At the front end of a toy truck's track runs a free wheel that turns the soft band round and guides it. It turns on a fixed plastic stub 2.8 mm across, between a shoulder 3.8 wide, 3.25 inside the track's middle plane, and a cap 4.0 wide, 2.15 outside that plane and about 1 mm high. The band's end is formed to an inner radius of 3.75, and its row of lugs, 1.1 wide and 0.7 high, runs along the middle. Loads are a fraction of a newton at about 200 rpm; 400,000 a year, two per truck.

Nothing here is loaded enough to need a bearing, so the wheel runs plain on its stub: ABS, bored 3.0 for 0.2 of play. The hub is 5.1 long in the 5.4 between shoulder and cap, which leaves 0.15 at each end.

Its radius is 3.8, a touch over the band's, so the band sits snugly. A groove 1.5 wide and 0.95 deep takes the lugs with 0.2 on each side, and steers the band without flanges outside it.

The outer face is dished 1.1 deep, so the cap stands only about 0.1 proud of the wheel. Five short spokes in the dish start at a radius of 2.25 and clear the cap by 0.25.

It is injection moulded, with slides for the groove. The gate lies in a 0.5 deep well in the inner face, just outside the shoulder's edge, so what is left of it can't rub there.

The model, in OpenSCAD:

```openscad
// Idler wheel.

$fn = 96;
eps = 0.01;

// a gate on a face that runs lies in a well, so its vestige stays below that face
GATE_WELL_D = 1.4;
GATE_WELL_H = 0.5;
GATE_WELL_DRAFT = 10;
GATE_R = 2.7;  // from the axis
END_R = 3.8;
WHEEL_W = 6.2;
GROOVE_W = 1.5;
WAIST_D = 5.7;
DISH = 1.1;
STUB_D = 2.8;
STUB_PLAY = 0.2;
SPOKES = 5;
RIM_FILLET = 0.35;

bore = STUB_D + STUB_PLAY;
dish_r = END_R - 1.05;

function arc(centre, r, from, to, steps = 24) =
    [for (i = [0:steps]) let (a = from + (to - from) * i / steps)
        centre + r * [cos(a), sin(a)]];

// The well for a pin gate, at r on +x, in the face at z that looks down.
module gate_well(r, z, d = GATE_WELL_D) {
    slope = tan(GATE_WELL_DRAFT);
    translate([r, 0, z - eps])
        cylinder(h = GATE_WELL_H + eps,
                 r1 = d / 2 + eps * slope,
                 r2 = d / 2 - GATE_WELL_H * slope);
}

// Two discs on a waist, about z; the dished face looks along +z.
module wheel_blank(r, bore, dish_r) {
    w = WHEEL_W / 2;
    g = GROOVE_W / 2;
    waist = WAIST_D / 2;
    f = RIM_FILLET;
    rotate_extrude()
        polygon(concat(
            [[bore / 2, -w]],
            arc([r - f, -w + f], f, -90, 0),
            [[r, -g - 0.1], [waist, -g], [waist, g], [r, g + 0.1]],
            arc([r - f, w - f], f, 0, 90),
            [[dish_r + 0.3, w], [dish_r, w - DISH], [bore / 2, w - DISH]]
        ));
}

module spokes() {
    for (i = [0:SPOKES - 1])
        rotate([0, 0, i * 360 / SPOKES])
            translate([dish_r - 0.5, -0.45, WHEEL_W / 2 - DISH - eps])
                cube([1, 0.9, DISH - 0.2 + eps]);
}

difference() {
    union() {
        wheel_blank(END_R, bore, dish_r);
        spokes();
    }
    gate_well(GATE_R, -WHEEL_W / 2);
}
```
